Design the arm that holds a 3 kg outdoor lantern on its backplate and hides its 5 mm cable. The lantern's vertical axis is 141 mm in front of the plate's face; heights are from two M4 screws in that face, 16 mm apart. The plate has pockets 10.6 wide, 6 high and 2.9 deep, 48.5 below and 39 above. Bosses 7 mm across stand 7.5 mm out of it, 20 above and 37 below, and a cable gland, 17 across and 22 long, 21 below. The lantern's bowl sits on the axis 28.5 below, on an M10 x 1 nipple screwed in 10 mm, and has a 4.2 mm hole, 3 deep, 8.2 mm from the axis toward the wall. A finial hangs on a second such nipple, 69 below. Loads are 120 N down on the axis, or 50 N along the wall, 402 above. Yearly need: 10,000.

The cable and the gland make the arm hollow, and 10,000 a year pays for a die, so it is cast in A380 in two halves with slides. The channel narrows from 22 mm wide at the plate to 7.4 at the hub, so one slide can draw it along the sloping underside.

Bending is slight. The sideways push governs, as it twists the arm: near the hub 50 N × 452 mm / (2 × 141 mm² × 2.35 mm) gives 34 MPa of shear, which A380 carries easily.

At the foot, two keys 87.5 mm apart take that twist, the upper one with 257 N, so it doesn't fall on the two close-set M4 screws. Ribs on the channel's side walls give those screws 10.6 mm of thread. The upright hub is tapped M10 x 1 at both ends, 11.6 mm deep, and is open right through for cable and drainage. A 3.6 mm peg on its top squares the bowl to the wall within about 4°.

The model, in CadQuery:

```python
"""Arm, upright. The origin is on the lantern's axis, 98 mm below the level of the two M4 screws; y runs toward the wall."""

from math import cos, radians, sin
import cadquery as cq

PITCH = {3: 0.5, 4: 0.7, 6: 1, 10: 1}  # M10 x 1 is the lamp-tube thread
HUB_FOOT = 29
HUB_TOP = 68
HUB_SEAT = 69.5
BOSS_D = 7.5
HUB = [(0, HUB_FOOT), (10.8, HUB_FOOT), (10.3, 36.5, 2.6), (10.6, 61.5, -2.7), (11.3, HUB_TOP, 2.1), (10.6, HUB_TOP), (10.3, HUB_SEAT), (0, HUB_SEAT)]
INDEX_R = 8.2
INDEX_PEG = (3.6, 2.5)
HUB_THREAD = 11.6
FACE_Y = 141
STUD_Z = 98
ARM = [(FACE_Y, 46, 140, 27), (131, 48.5, 133, 25), (122, 49.5, 122.5, 23), (110, 49, 108, 20.5), (94, 47.5, 93, 18.5), (69, 45, 77, 16.5),
       (44, 42, 64.5, 14.8), (20, 39.2, 57, 13.5), (2, 37.5, 55, 12.8)]
CHANNEL = [(FACE_Y, 53, 133, 22), (131, 52.4, 127.5, 20), (122, 51.9, 117.5, 18.2), (110, 51.1, 103.5, 16), (94, 49.8, 89.3, 14),
           (69, 47.4, 74, 12), (44, 44.5, 61.3, 10.2), (20, 41.7, 54, 8.8), (-3.5, 39.5, 49.5, 7.4)]
ROOT = [(0, 41), (15.5, 56, 1), (17.5, 73, -0.4), (22.5, 116, 5.5), (12.5, 135, -0.6), (0, 144, 0.8)]  # half outline of its foot
ROOT_STEPS = [(0, 0), (0.6, 2.5), (13, 7)]  # inset, height from the backplate
ARM_SCREWS, ARM_THREAD, CHANNEL_TILT = [(-8, STUD_Z), (8, STUD_Z)], 10.6, 8
KEY = (10, 5)
KEY_H = 2.5
KEY_LEVELS = (49.5, 137)
GATE_LAND = (0, FACE_Y + KEY_H - 0.4, KEY_LEVELS[1])  # the upper key's end, square to the channel


def polar(r, angle):
    return r * cos(radians(angle)), r * sin(radians(angle))


def facing_wall(body, x, y, z):
    return body.rotate((0, 0, 0), (1, 0, 0), -90).translate((x, y, z))


def contour(points, y=0):
    """A closed outline of straights and arcs, upright at y."""
    line = cq.Workplane("XZ", origin=(0, y, 0)).moveTo(*points[-1][:2])
    for x, z, *rise in points:
        line = line.sagittaArc((x, z), -rise[0]) if rise else line.lineTo(x, z)
    return line.close()


def turned(outline):
    return contour(outline).revolve(360, (0, 0, 0), (0, 1, 0))


def drilled_depth(d, thread):
    return thread + 1.6 * PITCH[d]


def tapped(d, thread):
    """A tapped hole, downward from z = 0."""
    core, depth = (d - PITCH[d]) / 2, drilled_depth(d, thread)
    return turned([(0, -depth - 0.6 * core), (core, -depth), (core, -thread), (d / 2, -thread), (d / 2, 0), (0, 0)])


def shield(half, wide, tall):
    """A symmetric outline that shrinks toward the M4 screws' level: an inset is a share of wide and of tall."""
    left = [(-a[0], a[1], b[2]) for a, b in zip(half, half[1:])][::-1]
    return lambda inset: [(x * (1 - inset / wide), STUD_Z + (z - STUD_Z) * (1 - inset / tall), rise) for x, z, rise in half[1:] + left]


def root():
    outline = shield(ROOT, 26, 130)
    wires = [contour(outline(inset), FACE_Y - height).val() for inset, height in ROOT_STEPS]
    return cq.Workplane(obj=cq.Solid.makeLoft(wires, True))


def arm_loft(rows, ruled):
    wires = [
        cq.Workplane("XZ", origin=(0, y, (low + high) / 2)).slot2D(high - low, width, 90).val()
        for y, low, high, width in rows
    ]
    return cq.Workplane(obj=cq.Solid.makeLoft(wires, ruled))


def channel():
    """The arm's hollow, which takes the cable; it draws along the arm's sloping underside."""
    room = arm_loft(CHANNEL, ruled=True)
    for x, z in ARM_SCREWS:  # ribs on the side walls take the screws
        plane = cq.Plane(cq.Location((1.5 * x, FACE_Y + 2, z + 0.7), (90 + CHANNEL_TILT, 0, 0)))
        room = room.cut(cq.Workplane(plane).slot2D(abs(x) + BOSS_D, BOSS_D).extrude(70, taper=-1.5))
    return room


def key():
    """A key of the arm's foot; its top and bottom slope more than the channel does."""
    def section(z):
        return cq.Sketch().rect(KEY[0] - 0.07 * z, KEY[1] - 0.36 * z).vertices().fillet(1.5)

    return (
        cq.Workplane("XY")
        .placeSketch(section(0), section(KEY_H).moved(cq.Location((0, 0, KEY_H))))
        .loft(ruled=True)
    )


def solid_arm():
    peg = turned([(0, 0), (INDEX_PEG[0] / 2, 0), (INDEX_PEG[0] / 2 - 0.45, INDEX_PEG[1]), (0, INDEX_PEG[1])])
    arm = (
        arm_loft(ARM, ruled=False)
        .union(root())
        .union(turned(HUB))
        .union(peg.translate((0, INDEX_R, HUB_SEAT)))
    )
    for z in KEY_LEVELS:
        arm = arm.union(facing_wall(key(), 0, FACE_Y, z))
    gate = cq.Plane(origin=GATE_LAND, xDir=(1, 0, 0), normal=(0, *polar(1, CHANNEL_TILT)))
    return arm.cut(cq.Workplane(gate).rect(2 * KEY[0], 4 * KEY[1]).extrude(2 * KEY_H))


arm = solid_arm().cut(channel())
arm = arm.cut(cq.Workplane("XY", origin=(0, 0, HUB_FOOT)).circle((10 - PITCH[10]) / 2).extrude(HUB_SEAT - HUB_FOOT))

hub_tap = tapped(10, HUB_THREAD)
arm = arm.cut(hub_tap.translate((0, 0, HUB_SEAT)))
arm = arm.cut(hub_tap.rotate((0, 0, 0), (1, 0, 0), 180).translate((0, 0, HUB_FOOT)))

for x, z in ARM_SCREWS:
    arm = arm.cut(facing_wall(tapped(4, ARM_THREAD), x, FACE_Y, z))

result = arm
```
